We need 600 a year of a floating plate that collects the load on the flat part of a robot finger's rubber skin and carries a magnet over a sensor. Take the magnet's axis and the tops of four rubber pillars as zero. The pillars are 5 mm wide, at x = ±5.3, y = ±4.3, with 2 mm spigots 0.7 mm high. The skin's inner face is 2.2 mm above, 15 mm wide with 1.4 mm corners, and has 3.6 mm studs 0.9 mm long right over the pillars. The magnet, 2 × 1 mm, must have its face 1.2 mm below zero, in a fixed ring of 4.9 mm bore whose top is at -0.5 mm. Another moving plate ends at x = -11 and the skin's end wall stands at x = 10.2; both plates shift 0.6 mm. A screw with a 3.2 mm head at x = 8.9, y = 1.5 has to go in past this part. Any spot may see 35 N.

With only 2.2 mm between pillars and skin, a solid slab is the stiffest answer and still thin enough to mould well. I use PBT with 30% glass, which doesn't disturb the magnet.

The slab is 16 mm long and fills the skin's 15 mm width. That leaves 3 mm to the other plate and 2.2 mm to the end wall, where the skin can flex.

Each pillar position does two jobs. A 2.1 mm hole from below centres the spigot, and a 3.5 mm pocket from above, 0.9 mm deep, grips the skin's stud. The holes run through, so core and cavity form them without slides.

A 3.6 mm stem reaches 1.2 mm down with the magnet flush in its tip, and has about 0.6 mm of play in the ring. At the rear edge a notch of 3.5 mm diameter, cut 0.85 mm deep, lets the screw head by.

The model, in CadQuery:

```python
"""Shank plate. Gathers the load on the flat part of the skin. Four holes take the pillars below and the skin's studs above, and a notch passes the rear screw."""

import math
import cadquery as cq

WIDTH = 17
HEIGHT = 15
SHOULDER_R = 2.4
SEAM_FRONT = 7.5
SKIN = 1
KEY_D = 3.5
KEY_H = 0.9
CELL_X = {"bulb": 13, "shank": 33}
PILLAR_H = 2.5
PILLAR_GRID = {"bulb": (-6, 6.4, 4.1), "shank": (-5.3, 5.3, 4.3)}  # front, rear and side, from the magnet
SPIGOT_HOLE = 2.1
MAGNET_D, MAGNET_H, MAGNET_PLAY, MAGNET_EDGE, AIR_GAP = 2, 1, 0.1, 0.15, 1.2
CHIP_H = 0.9
STEM_D = 3.6
DRAFT = 1
LEAD_IN = 0.3
SHANK_PLATE_LENGTH, SHANK_PLATE_END_R = 16, 0.6
DECK = 0.8
REAR_SCREW = (41.9, 1.5)
DRIVER_HOLE = KEY_D  # the screws' heads pass the plates
BOARD = 1
SEAT_Z = SEAM_FRONT
BOARD_TOP = SEAT_Z + BOARD
DECK_Z = BOARD_TOP + DECK
PLATE_Z = DECK_Z + PILLAR_H
MAGNET_Z = BOARD_TOP + CHIP_H + AIR_GAP
PILLARS = {cell: [(front, -side), (rear, side), (front, side), (rear, -side)] for cell, (front, rear, side) in PILLAR_GRID.items()}


def drafted_post(d, height):
    return cq.Workplane(obj=cq.Solid.makeCone(d / 2, d / 2 + height * math.tan(math.radians(DRAFT)), height))


def from_below(z):
    """A workplane at height z that faces down."""
    return cq.Workplane(cq.Plane(origin=(0, 0, z), xDir=(1, 0, 0), normal=(0, 0, -1)))


def shank_slab():
    """The shank plate's outer form, which fills the skin from flank to flank."""
    return (
        cq.Workplane("XY")
        .box(SHANK_PLATE_LENGTH, WIDTH - 2 * SKIN, HEIGHT - SKIN - PLATE_Z, centered=(True, True, False))
        .edges("|X and >Z")
        .fillet(SHOULDER_R - SKIN)
        .faces("<X or >X")
        .edges("not <Z")
        .fillet(SHANK_PLATE_END_R)
    )


stem = drafted_post(STEM_D, PLATE_Z - MAGNET_Z).translate((0, 0, MAGNET_Z - PLATE_Z))

plate = (
    shank_slab()
    .union(stem)
    # the magnet's pocket in the stem's tip
    .copyWorkplane(from_below(MAGNET_Z - PLATE_Z))
    .pushPoints([(0, 0)])
    .cskHole(MAGNET_D + MAGNET_PLAY, MAGNET_D + MAGNET_PLAY + 2 * MAGNET_EDGE, 90, depth=MAGNET_H)
    # the pillars' spigots
    .copyWorkplane(from_below(0))
    .pushPoints(PILLARS["shank"])
    .cskHole(SPIGOT_HOLE, SPIGOT_HOLE + 2 * LEAD_IN, 90)
    # the skin's studs and the rear screw
    .copyWorkplane(cq.Workplane("XY", origin=(0, 0, HEIGHT - SKIN - PLATE_Z)))
    .pushPoints(PILLARS["shank"])
    .hole(KEY_D, KEY_H)
    .pushPoints([(REAR_SCREW[0] - CELL_X["shank"], REAR_SCREW[1])])
    .hole(DRIVER_HOLE)
)

result = plate
```
